This housing carries a servo motor's stator and front bearing and bolts to a machine; heights run rearward from the mounting face. The machine has a 114.3 mm pilot bore and four M12 screws on a 200 mm circle, and allows a 180 mm square. Inside sit a 62 x 7 shaft seal from -3, an 80 x 18 bearing from 9 with a 95 mm keeper ring behind it (four M4 on 88), and a steel stator, 165.22 across, from 38 to 118. A rear bracket closes it at 144, with a 165.92 spigot 5.5 long, M6 screws at (±78, ±49) and a 5 mm dowel at (49, 78). A power receptacle (44.45 square flange, M3 at 34.93 spacing) sits at height 118, at y = -118.4, and must be earthed. Behind it, 87.2 mm from the axis, sit an M4 earth screw at x = -12, height 116, and an M4 guide screw at x = 0, height 111, whose dog clocks the stator as that drops into the hot frame; three 3.2 mm motor leads pass at height 128. The shaft's circlip goes in from the front, past the seal's place, about 52 mm across when spread. The bearing brings 2,130 N, the stator 70 N m, at 100 °C. It must be watertight, with two M8 lifting eyes; 2,000 a year.

One casting keeps pilot, bearing seat and stator bore true to each other and saves a sealed joint. A gravity die in A356 suits 2,000 a year; the faces that matter carry 1.2 mm of stock and are machined.

The stator bore is 165 mm, a shrink of 0.22. Aluminium outgrows steel by 1.57 µm a kelvin here, so 0.09 is left at 100 °C and no key is needed. Eight ribs tie the bearing hub to the wall.

The body is a cross with round corner recesses. From an M12 screw's axis to the body there are 11 mm, enough for a 20 mm washer. The flange is 16 mm thick.

The pedestal tapers to 47 mm at the top. Its gasket recess is 44 mm across and 0.85 deep, so the receptacle's flange still lands on bare metal outside it and is earthed. A slot in its floor passes the leads. The M3, M6 and M8 threads open to the outside are blind, to keep water out.

CAD program (build123d, mm):

```python
"""Frame."""

from collections import namedtuple
from math import cos, hypot, radians, sin, tan
from build123d import *

STOCK = 1.2  # on the machined faces of gravity die castings
LEAD = 0.5  # lead-in chamfer
PITCH = {2.5: 0.45, 3: 0.5, 4: 0.7, 6: 1.0, 8: 1.25}  # ISO coarse threads
DRILL_POINT = 140
RUN_OUT, SHORT_RUN_OUT = 3, 1.6  # pitches of drilled hole under a blind thread
GASKET_GAP = 0.85
FLANGE_W, FLANGE_T, FLANGE_CORNERS_D, FLANGE_R, FLANGE_DRAFT = 180, 16, 228, 3, 1
MOUNT_PCD, MOUNT_D = 200, 13.5  # for four M12 cap screws ISO 4762 on small washers ISO 7092, which the corner recesses clear
PILOT_D, PILOT_H = 114.28, 3  # 114.3 h7
FRAME_L = 144
BODY_W, ARM_W, BARREL_D, ARM_R, RECESS_R, BODY_DRAFT = 178.5, 119, 178, 4, 6, 0.7
STATOR_BORE, STATOR_LEDGE_D = 165, 160
REGISTER_D, REGISTER_DEPTH = 166, 6
WEB_T, HUB_D, RIB_T, RIB_Z, FRAME_RIBS = 7, 101, 5, 19, 8
FACE_RECESS_D, FACE_RECESS_Z = (74, 104), 1.5
SEAL_D, SEAL_W, SEAL_LIP_D, SEAL_LIP_T = 62, 7, 56, 2  # DIN 3760 40 x 62 x 7; the spread circlip passes the lip behind it
RELIEF_D = 70  # the bearing's shoulder touches its outer ring only
TIE_BOLTS = [(sx * 78, sy * 49) for sx, sy in ((1, 1), (-1, 1), (-1, -1), (1, -1))]  # M6
TIE_THREAD = 14
DOWEL_AT = (49, 78)
DOWEL_D = 5
DOWEL_IN = 8
EYEBOLTS = [(-50, 63), (50, 108)]
EYE_SEAT_Y = 87.5
EYE_SEAT_D = 17
EYE_THREAD = 15.5
PEDESTAL_Z, PEDESTAL_W, PEDESTAL_FOOT_Y, PEDESTAL_Y, PEDESTAL_R, PEDESTAL_BLEND, PEDESTAL_DRAFT = 118, 50, 88, 118.4, 3, 1.5, 3
PEDESTAL_BORE, PEDESTAL_CORE_DRAFT, SEAT_Y, SEAT_D = 37.5, 2, 87.2, 34  # the terminal room and its milled floor
GASKET_RECESS_D, PEDESTAL_THREAD = 44, 10  # the receptacle bears on bare metal round its gasket, and so is earthed; blind M3
LEAD_SLOT_Z, LEAD_SLOT_W, LEAD_SLOT_H, LEAD_SLOT_R = 128, 20, 14, 6
EARTH_AT = (-12, 116)
GUIDE_SCREW_Z = 111
Bearing = namedtuple("Bearing", "bore outside width inner_land outer_land edge ball")
FRONT_BEARING, FRONT_BEARING_Z = Bearing(40, 80, 18, 52.5, 69, 1, 12), 9  # 6208
KEEPER_Z = FRONT_BEARING_Z + FRONT_BEARING.width
HUB_Z = KEEPER_Z - 0.2  # the keeper bears on the outer ring
KEEPER_PCD = 88
KEEPER_SCREWS = 4
KEEPER_THREAD = 10.5
STACK_Z = 38
Shell = namedtuple("Shell", "flange holes hole_d thread bore rear ring ring_end nut_end back back_end clamp_thread clamp clamp_end "
                            "saddle_at saddle_gap screws screw_d screw_l sleeve sleeve_bore sleeve_end pin_d turn hand")
POWER = Shell(flange=44.45, holes=34.93, hole_d=3.7, thread=38.1, bore=33.6, rear=35, ring=43.6, ring_end=23, nut_end=36, back=39.5, back_end=47,
              clamp_thread=36.5, clamp=39.7, clamp_end=64, saddle_at=71, saddle_gap=5.5, screws=34, screw_d=4, screw_l=30,
              sleeve=23.6, sleeve_bore=19, sleeve_end=115, pin_d=3.6, turn=-7, hand=1)  # shell size 24
UP = (Align.CENTER, Align.CENTER, Align.MIN)
DOWN = (Align.CENTER, Align.CENTER, Align.MAX)


def polar(r, angle):
    return r * cos(radians(angle)), r * sin(radians(angle))


def lean(height, angle):
    return height * tan(radians(angle))


def square(side):
    return [(sx * side / 2, sy * side / 2) for sx, sy in ((1, 1), (-1, 1), (-1, -1), (1, -1))]


def outline(points, plane=Plane.XY):
    """A closed sketch through points; a third number rounds that corner."""
    with BuildSketch() as sketch:
        corners = [p[:2] for p in points]
        area = sum(a[0] * b[1] - b[0] * a[1] for a, b in zip(corners, corners[1:] + corners[:1]))
        Polygon(*(corners if area > 0 else corners[::-1]), align=None)
        for x, y, radius in (p for p in points if len(p) > 2):
            fillet(sketch.vertices().sort_by_distance((x, y, 0))[0], radius)
    return plane * sketch.sketch


def section(points):
    """Half section for a revolve about z, from (diameter, z) or (diameter, z, corner radius)."""
    return outline([(p[0] / 2, *p[1:]) for p in points], Plane.XZ)


def drill_depth(d, thread, run_out=RUN_OUT):
    """Full-diameter depth of the hole under a blind thread."""
    return thread + run_out * PITCH[d]


def point_length(d):
    return d / 2 / tan(radians(DRILL_POINT / 2))


def drilled(d, depth):
    """What a drill takes out, from z = 0 downward."""
    with BuildPart() as hole:
        revolve(section([(0, 0), (d, 0), (d, -depth), (0, -depth - point_length(d))]), Axis.Z)
    return hole.part


def tap_drill(d):
    return {2.5: 2.05, 3: 2.5, 4: 3.3, 6: 5.0, 8: 6.8}[d]


def tapped(d, thread, run_out=RUN_OUT):
    """A blind tapped hole, from z = 0 downward."""
    with BuildPart() as hole:
        Cylinder(d / 2, thread, align=DOWN)
        add(drilled(tap_drill(d), drill_depth(d, thread, run_out)))
    return hole.part


def front_plane(y, z=0):
    """Looks out of the connector side at distance y from the axis; its own y runs along the shaft."""
    return Plane((0, -y, z), x_dir=(1, 0, 0), z_dir=(0, -1, 0))


def body_outline(inset=0):
    """The cross-shaped body with its four round corner recesses."""
    with BuildSketch() as sketch:
        Rectangle(BODY_W - 2 * inset, ARM_W - 2 * inset)
        Rectangle(ARM_W - 2 * inset, BODY_W - 2 * inset)
        Circle(BARREL_D / 2 - inset)
        fillet([v for v in sketch.vertices() if hypot(v.X, v.Y) > BARREL_D / 2 + 1], ARM_R - inset)
        fillet([v for v in sketch.vertices() if hypot(v.X, v.Y) < BARREL_D / 2 - inset + 0.1], RECESS_R + inset)
    return sketch.sketch


def rib(r0, r1, z0, z1):
    """A drafted radial rib along +x, from its root at z0 to its round crest at z1."""
    root = RIB_T / 2 + lean(abs(z1 - z0), 3)
    with BuildPart() as part:
        extrude(outline([(-root, z0), (root, z0), (RIB_T / 2, z1, 1.5), (-RIB_T / 2, z1, 1.5)], Plane.YZ.offset(r0)), r1 - r0, dir=(1, 0, 0))
    return part.part


SEAL_FLOOR_Z = SEAL_W - PILOT_H
RELIEF_Z = SEAL_FLOOR_Z + SEAL_LIP_T
KEEPER_HOLES = [polar(KEEPER_PCD / 2, 45 + 360 * k / KEEPER_SCREWS) for k in range(KEEPER_SCREWS)]
FRAME_BORE = [(SEAL_D + 2 * LEAD, -PILOT_H), (SEAL_D, 1 - PILOT_H), (SEAL_D, SEAL_FLOOR_Z), (SEAL_LIP_D, SEAL_FLOOR_Z), (SEAL_LIP_D, RELIEF_Z),
              (RELIEF_D, RELIEF_Z), (RELIEF_D, FRONT_BEARING_Z), (FRONT_BEARING.outside, FRONT_BEARING_Z), (FRONT_BEARING.outside, HUB_Z - LEAD),
              (FRONT_BEARING.outside + 2 * LEAD, HUB_Z), (HUB_D + 4, HUB_Z), (HUB_D + 4, STACK_Z), (STATOR_BORE, STACK_Z),
              (STATOR_BORE, FRAME_L - REGISTER_DEPTH - 1), (REGISTER_D, FRAME_L - REGISTER_DEPTH), (REGISTER_D, FRAME_L - 1.2), (REGISTER_D + 1, FRAME_L)]


def frame_casting():
    top, hub_top, pilot_end = FRAME_L + STOCK, HUB_Z + STOCK, -PILOT_H - STOCK
    core_top = STATOR_BORE - 2 * STOCK
    core_bottom = core_top - 2 * lean(top - STACK_Z, BODY_DRAFT)
    seat = FRONT_BEARING.outside - 2 * STOCK
    with BuildPart() as casting:
        # flange, body and pilot
        with BuildSketch(Plane.XY.offset(-STOCK)) as flange:
            Rectangle(FLANGE_W, FLANGE_W)
            Circle(FLANGE_CORNERS_D / 2, mode=Mode.INTERSECT)
            fillet(flange.vertices(), FLANGE_R)
        extrude(amount=FLANGE_T + STOCK, taper=FLANGE_DRAFT)
        extrude(Plane.XY.offset(FLANGE_T) * body_outline(), top - FLANGE_T, taper=BODY_DRAFT)
        revolve(section([(0, pilot_end), (PILOT_D + 2 * STOCK, pilot_end), (PILOT_D + 2 * STOCK + 0.4, -STOCK), (0, -STOCK)]), Axis.Z)
        # pedestal for the power receptacle, blended into the flat, and its terminal room
        foot = PEDESTAL_W + 2 * lean(PEDESTAL_FOOT_Y - SEAT_Y, PEDESTAL_DRAFT)
        with BuildSketch(front_plane(SEAT_Y, PEDESTAL_Z)):
            RectangleRounded(foot, foot, PEDESTAL_R)
        extrude(amount=PEDESTAL_Y + STOCK - SEAT_Y, taper=PEDESTAL_DRAFT)
        fillet(casting.edges(Select.NEW), PEDESTAL_BLEND)
        room = PEDESTAL_Y - SEAT_Y
        with Locations(front_plane(SEAT_Y + STOCK, PEDESTAL_Z)):
            add(revolve(section([(0, 0), (PEDESTAL_BORE - 2 * lean(room, PEDESTAL_CORE_DRAFT), 0, 1.5), (PEDESTAL_BORE, room), (0, room)]), Axis.Z, mode=Mode.PRIVATE),
                mode=Mode.SUBTRACT)
        # room for the stator and the front end turns
        revolve(section([(0, top), (core_top, top), (core_bottom, STACK_Z + STOCK), (STATOR_LEDGE_D + 0.2, STACK_Z + STOCK),
                         (STATOR_LEDGE_D - 2, WEB_T, 4), (HUB_D + 2, WEB_T, 4), (HUB_D, hub_top), (seat, hub_top),
                         (seat - 1.2, FRONT_BEARING_Z + STOCK, 1), (RELIEF_D - 2 * STOCK, FRONT_BEARING_Z + STOCK), (RELIEF_D - 3 * STOCK, RELIEF_Z + STOCK, 1),
                         (SEAL_LIP_D - 2 * STOCK, RELIEF_Z + STOCK), (SEAL_LIP_D - 3 * STOCK, SEAL_FLOOR_Z - STOCK),
                         (SEAL_D - 3 * STOCK, SEAL_FLOOR_Z - STOCK, 1), (SEAL_D - 2 * STOCK, pilot_end), (0, pilot_end)]), Axis.Z, mode=Mode.SUBTRACT)
        # recess in the pilot
        inner, outer = FACE_RECESS_D
        revolve(section([(inner - 1, pilot_end), (outer + 1, pilot_end), (outer, FACE_RECESS_Z, 2), (inner, FACE_RECESS_Z, 2)]), Axis.Z, mode=Mode.SUBTRACT)
        # ribs from hub to wall
        with PolarLocations(0, FRAME_RIBS):
            add(rib(HUB_D / 2 - 2, STATOR_LEDGE_D / 2 + 1, WEB_T - 1, RIB_Z))
    return casting.part


with BuildPart() as frame:
    add(frame_casting())
    # turned: mounting face and pilot, bores, rear face
    revolve(section([(0, -PILOT_H), *FRAME_BORE, (2 * FLANGE_W, FRAME_L), (2 * FLANGE_W, FRAME_L + 2), (0, FRAME_L + 2)]), Axis.Z, mode=Mode.SUBTRACT)
    revolve(section([(0, -PILOT_H - 2), (2 * FLANGE_W, -PILOT_H - 2), (2 * FLANGE_W, 0), (PILOT_D, 0), (PILOT_D, LEAD - PILOT_H),
                     (PILOT_D - 2 * LEAD, -PILOT_H), (0, -PILOT_H)]), Axis.Z, mode=Mode.SUBTRACT)
    # mounting holes and the keeper's screws
    with PolarLocations(MOUNT_PCD / 2, 4, 45):
        Cylinder(MOUNT_D / 2, FLANGE_T, align=UP, mode=Mode.SUBTRACT)
    with Locations(*[(*p, HUB_Z) for p in KEEPER_HOLES]):
        add(tapped(4, KEEPER_THREAD), mode=Mode.SUBTRACT)
    # the bracket's screws and dowel
    with Locations(*[(x, y, FRAME_L) for x, y in TIE_BOLTS]):
        add(tapped(6, TIE_THREAD), mode=Mode.SUBTRACT)
    with Locations((*DOWEL_AT, FRAME_L)):
        add(drilled(DOWEL_D, DOWEL_IN + 1), mode=Mode.SUBTRACT)
    # top of the pedestal: land, recess for the gasket, the receptacle's screws
    with Locations(front_plane(PEDESTAL_Y, PEDESTAL_Z)):
        Box(PEDESTAL_W, PEDESTAL_W, 2 * STOCK, align=UP, mode=Mode.SUBTRACT)
        Cylinder(GASKET_RECESS_D / 2, GASKET_GAP, align=DOWN, mode=Mode.SUBTRACT)
        with Locations(*square(POWER.holes)):
            add(tapped(3, PEDESTAL_THREAD), mode=Mode.SUBTRACT)
    # its floor: bare seat, slot for the leads, earth screw and the stator's guide screw
    with BuildSketch(front_plane(SEAT_Y, PEDESTAL_Z)):
        Circle(SEAT_D / 2)
    extrude(amount=10, mode=Mode.SUBTRACT)
    with BuildSketch(front_plane(SEAT_Y)):
        with Locations((0, LEAD_SLOT_Z)):
            RectangleRounded(LEAD_SLOT_W, LEAD_SLOT_H, LEAD_SLOT_R)
        with Locations(EARTH_AT, (0, GUIDE_SCREW_Z)):
            Circle(4 / 2)
    extrude(amount=10, both=True, mode=Mode.SUBTRACT)
    # eyebolts
    with Locations(*[front_plane(EYE_SEAT_Y).location * Pos(x, z) for x, z in EYEBOLTS]):
        Cylinder(EYE_SEAT_D / 2, 3, align=UP, mode=Mode.SUBTRACT)
        add(tapped(8, EYE_THREAD, SHORT_RUN_OUT), mode=Mode.SUBTRACT)

result = frame.part
```
